Two slot sensors on a winding machine's column tell the control when the head nears the top of its travel, one as home switch and one as limit, and each needs a flag on the head; one design must serve both, 200 a year. Measured from the lower of two M3 clearance holes, 13 mm apart one above the other in the head's 12 mm plate, the sensors' 5 mm slots are in line with the holes and reach from 39 to 50 mm behind the plate, open toward it, and with the head at its upper end the home beam lies 20 mm up and the limit beam 26 mm up. The limit may trip only past that end, where a 20 mm rubber buffer takes over after 2 mm, and under the right-hand flag a lever rises to 6 mm below the datum at 14 mm behind the plate and to 1.4 mm below it at 40 mm.

The top edge does the switching, so its height comes first. At 25 mm above the datum it has passed the home beam by 5 mm at the end of travel and is still 1 mm short of the limit beam. One flag therefore suits both sensors.

The blade is 2 mm thick, which leaves 1.5 mm at each side in the slot. It ends 48 mm behind the plate, 2 mm short of the slot's floor. At 25 mm high it keeps the home beam covered through the 2 mm of overrun and 18 mm of the buffer.

The lever sets the lower edge. The foot, 10 × 14 mm, reaches 5 mm below the datum, and the blade stops level with it, 1.4 mm above the lever.

Foot and blade are milled from one piece of 6061, so no bend or joint can shift the edge. The foot has two M3 threads 9 mm deep, and the part is anodised black.

The model, in build123d:

```python
"""Sensor flag.

The origin lies on the front face of the head's plate, level with the plate's lower edge; y points to the rear and z up.
The brief's datum, the lower hole, is at z = 129, and the plate's rear face, on which the foot seats, at y = 12.
"""

from functools import cache
from build123d import *

UP = (0, 0, 1)
BACK = (0, 1, 0)
CUT = Mode.SUBTRACT
CROSS_T = 12
PITCH = {3: 0.5, 4: 0.7, 5: 0.8, 6: 1, 8: 1.25, 10: 1.5, 12: 1.75, 16: 2}
ALU = "aluminium 6061-T6"


def frame(origin, z=UP, x=None):
    return Plane(origin=tuple(origin), z_dir=tuple(z), x_dir=x).location


def shifted(points, way, by):
    return [tuple(c + by * w for c, w in zip(p, way)) for p in points]


def block(x0, x1, y0, y1, z0, z1, mode=Mode.ADD):
    with Locations(((x0 + x1) / 2, (y0 + y1) / 2, (z0 + z1) / 2)):
        Box(abs(x1 - x0), abs(y1 - y0), abs(z1 - z0), mode=mode)


def boss(points, way, d, length, mode=Mode.ADD):
    with Locations(*[frame(p, way) for p in points]):
        Cylinder(d / 2, length, align=(Align.CENTER, Align.CENTER, Align.MIN), mode=mode)


def bore(points, way, d, depth):
    boss(points, way, d, depth, CUT)


def tapped(points, way, m, depth):
    """Blind threads, with the core drill two pitches deeper."""
    bore(points, way, m, depth)
    bore(points, way, m - PITCH[m], depth + 2 * PITCH[m])


PIECES = {}


def listed(name, entry):
    PIECES[name] = entry
    return cache


def made(name, material, finish, **more):
    return listed(name, {"folder": name.lower().replace(" ", "_"), "material": material, "finish": finish, **more})


FLAG_TOP = 154  # from the lower edge of the head's plate
FLAG_HOLES = [(0, 0, 129), (0, 0, 142)]


@made("Sensor flag", ALU, "black anodised aluminium")
def make_sensor_flag():
    with BuildPart() as part:
        block(-5, 5, CROSS_T, 26, 124, FLAG_TOP)
        block(-1, 1, 26, 60, 129, FLAG_TOP)  # the lever rises under the right-hand flag's blade
        tapped(shifted(FLAG_HOLES, BACK, CROSS_T), BACK, 3, 9)
    return part.part


result = make_sensor_flag()
```
